A spring balancer helps to hold up a robot's arm, and this rod pulls the springs together as the arm leans. It slides through two bronze bushes of 40.06 mm bore, each 40 mm long, and a rubber wiper for a 40 mm rod. Outside the case an eye butts against one end; inside, a spring plate takes the other end, and the two bearing faces are 635 mm apart. The pull rises from 14 to 27 kN over a stroke of 229 mm, at every cycle of a three-shift day. Abrasive tile dust settles on the outer end. Both neighbours must come off for service. Production is 1,500 a year.

Dust and constant sliding ask for a hard, smooth surface, while the ends need threads. Bought shafting gives both: it comes hardened and ground to 40 mm, with a core soft enough to tap. It is only cut to 635 mm, faced, chamfered by 0.5 mm and threaded, so the sliding surface is never machined here.

The eye's end has M24 x 2, 44 mm deep, for a stud. At 27 kN a stud of that size bears 27,000 / 384 = 70 MPa, and the wall left round the thread 27,000 / 804 = 34 MPa. The spring plate's end has M20, 42 mm deep, for one screw through the plate, at 27,000 / 245 = 110 MPa.

Internal threads keep the full 40 mm to both ends, so the rod passes through bushes and wiper from inside the case.

The part in CadQuery (millimetres):

```python
"""Balancer rod."""

import math
import cadquery as cq

EDGE = 0.5
PITCH = {4: 0.7, 6: 1, 8: 1.25, 10: 1.5, 12: 1.75, 16: 2, 20: 2.5, 24: 2}
ROD_D = 40
ROD_LENGTH = 635


def point(d, tip=140):
    """Length of a drill's point."""
    return d / 2 / math.tan(math.radians(tip / 2))


def tapped(d, depth):
    """The room that a blind tapped hole takes, down from the origin."""
    drill = d - PITCH[d]
    deep = depth + 3 * PITCH[d]
    return (
        cq.Workplane("XZ")
        .polyline([
            (0, 0),
            (d / 2, 0),
            (d / 2, -depth),
            (drill / 2, -depth),
            (drill / 2, -deep),
            (0, -deep - point(drill)),
        ])
        .close()
        .revolve(360, (0, 0), (0, 1))
    )


eye_stud = tapped(24, 44).translate((0, 0, ROD_LENGTH))
spring_plate_screw = tapped(20, 42).rotate((0, 0, 0), (1, 0, 0), 180)

result = (
    cq.Workplane("XY")
    .circle(ROD_D / 2)
    .extrude(ROD_LENGTH)
    .faces("<Z or >Z")
    .edges()
    .chamfer(EDGE)
    .cut(eye_stud)
    .cut(spring_plate_screw)
)
```
